Over a heater coil lies a soft ceramic-fibre ring, 404 mm outside, 207 mm bore, 20 mm thick and 250 g in weight. Something must carry it and keep it from sagging into the flue.

Datum: the heater's axis, and z = 0 at the tops of four upright steel straps.

- The straps stand 90° apart. Each is 28 mm wide and 3 mm thick, with its inner face 165.65 mm from the axis.
- A soft fibre blanket surrounds them from a radius of 177 mm outwards.
- Flue gas at about 400 °C rises through the middle to a 203 mm outlet, and must not be held back.

The load is only the ring's own weight. 2,000 a year.

The load is 2.5 N, so heat and shape decide this part, not strength. A flat ring of 1.5 mm stainless 304 lies on the four straps and is welded to them. It needs no paint, which 400 °C gas would attack, and it is simply laser-cut.

The outside is 341.3 mm. That reaches 2 mm past the straps' outer faces, enough for a weld, and stays 6 mm clear of the blanket.

The bore is 301.3 mm. The ring therefore reaches 15 mm inwards from the straps and gives the fibre a continuous ledge between them, while the opening stays far wider than the 203 mm outlet above it. The fibre's inner 47 mm overhangs the ledge, so check it for sagging on the first heater. Joined to all four straps, it also ties their tops together.

The model, in FreeCAD:

```python
"""Retainer."""

import FreeCAD as App
import Part
from FreeCAD import Vector

THIN = 1.5
PIPE_D = 21.3
COIL_R = 155
STRAP_R = COIL_R + PIPE_D / 2
RETAINER_R = STRAP_R + 5

outside = 2 * RETAINER_R
bore = 2 * STRAP_R - 30
length = THIN

result = Part.makeCylinder(outside / 2, length).cut(Part.makeCylinder(bore / 2, length))
Part.show(result)
```
